- Small gear of a servo's first compound gear; it turns with a wheel fixed on it and drives the next wheel.
- Datum: the thrust flange it stands on, 4.6 mm across; heights upward.
- Runs on a hardened pin of 1.99 mm.
- Carries an aluminium wheel with a 4.0 mm bore, from 0.1 to 1.1 mm.
- Drives a brass wheel of 46 teeth, module 0.3, 20 degrees, shift +0.08, on 9.0 mm centres, from 1.7 to 3.0 mm.
- A 2.1 x 3.5 x 0.2 mm washer lies on top at 3.4 mm, under another gear on the same pin.
- Reduction 46 to 13; 28 mN m at stall, both ways; up to 9,000 rpm, greased.
- Needed: 20,000 a year.

At stall the teeth carry 28 / 1.95 = 14 N on a gear under 5 mm across, and the bore slides on a hard pin at 9,000 rpm. 42CrMo4 at 52 HRC suits both.

The 13 teeth are shifted by +0.45, which avoids undercut and fills the 9.0 mm centres. They are hobbed through the full 3.4 mm length. The lowest 1.1 mm is then ground down to 4.03 mm, and the tooth stubs left there bite into the wheel's 4.0 mm bore. This needs no key on a part this small.

The bore is 2.03 mm, reamed before hardening. Of its 0.04 mm of play on the pin, 0.01 mm is allowed for the quench and the press fit. About 0.7 mm of steel is left between the bore and the tooth roots.

The model, in CadQuery:

```python
"""First pinion."""

import math
import cadquery as cq

FLOOR_Z, FLOOR_T = 21.7, 1.1
FLOOR_TOP = FLOOR_Z + FLOOR_T
PRESSURE_ANGLE = 20
BACKLASH = 0.025
MODULE, TEETH, SHIFT = 0.3, 13, 0.45
FIRST_FACE = 1.0
SECOND_FACE = 1.3
FIRST_BORE = 4.0
SPIGOT_PRESS, LEAD_IN, EDGE, PINION_CHAMFER = 0.03, 0.2, 0.1, 0.3
RUNNING_BORE = 2.03
BUSH_FLANGE_T = 0.3
WASHER_T = 0.2
GEAR_GAP = 0.6
PINION_PROUD = 0.1
DECK_BUSH_Z = FLOOR_TOP + 0.1
FIRST_PINION_Z = DECK_BUSH_Z + BUSH_FLANGE_T
FIRST_WHEEL_Z = FIRST_PINION_Z + PINION_PROUD
SECOND_WHEEL_Z = FIRST_WHEEL_Z + FIRST_FACE + GEAR_GAP
THIRD_PINION_Z = SECOND_WHEEL_Z + SECOND_FACE + GEAR_GAP
FIRST_PINION_L = THIRD_PINION_Z - WASHER_T - FIRST_PINION_Z


def polar(radius, degrees):
    return radius * math.cos(math.radians(degrees)), radius * math.sin(math.radians(degrees))


def tip_d(module, teeth, shift):
    return module * (teeth + 2 + 2 * shift)


def tooth_gaps(module, teeth, shift, backlash, length):
    """The spaces between the involute teeth of a gear, with a tooth on +x."""
    m, angle = module, math.radians(PRESSURE_ANGLE)
    pitch = m * teeth / 2
    base, root = pitch * math.cos(angle), pitch - m * (1.25 - shift)
    over = tip_d(module, teeth, shift) / 2 + 0.1 * m
    half_tooth = (m * (math.pi / 2 + 2 * shift * math.tan(angle)) - backlash) / (2 * pitch)

    def flank(radius, side):
        roll = math.acos(min(base / radius, 1))
        half_gap = math.pi / teeth - half_tooth - (math.tan(angle) - angle) + (math.tan(roll) - roll)
        return polar(radius, side * math.degrees(half_gap))

    foot = root + 0.2 * m
    start = base if base > foot + 0.1 * m else foot
    outline = cq.Workplane("XY").moveTo(*flank(foot, -1)).threePointArc((root, 0), flank(foot, 1))
    if start > foot:
        outline = outline.lineTo(*flank(start, 1))
    gap = (
        outline
        .threePointArc(flank((start + over) / 2, 1), flank(over, 1))
        .threePointArc((over, 0), flank(over, -1))
        .threePointArc(flank((start + over) / 2, -1), flank(start, -1))
        .close()
        .extrude(length)
        .val()
    )
    return (
        cq.Workplane("XY")
        .polarArray(0, 180 / teeth, 360, teeth)
        .eachpoint(lambda loc: gap.moved(loc))
    )


def bore_wall(diameter, z0, z1):
    """A chamfered bore, from its top down, as (radius, height) points."""
    r = diameter / 2
    return [(r + EDGE, z1), (r, z1 - EDGE), (r, z0 + EDGE), (r + EDGE, z0)]


FIRST_SPIGOT_L = FIRST_WHEEL_Z + FIRST_FACE - FIRST_PINION_Z
length = FIRST_PINION_L
spigot_l = FIRST_SPIGOT_L
wheel_bore = FIRST_BORE

tip, spigot = tip_d(MODULE, TEETH, SHIFT) / 2, (wheel_bore + SPIGOT_PRESS) / 2
result = (
    cq.Workplane("XZ")
    .polyline([
        (spigot - EDGE, 0),
        (spigot, LEAD_IN),
        (spigot, spigot_l),
        (tip, spigot_l),
        (tip, length - PINION_CHAMFER),
        (tip - PINION_CHAMFER, length),
        *bore_wall(RUNNING_BORE, 0, length),
    ])
    .close()
    .revolve(360, (0, 0, 0), (0, 1, 0))
    .cut(tooth_gaps(MODULE, TEETH, SHIFT, BACKLASH, length))
)
```
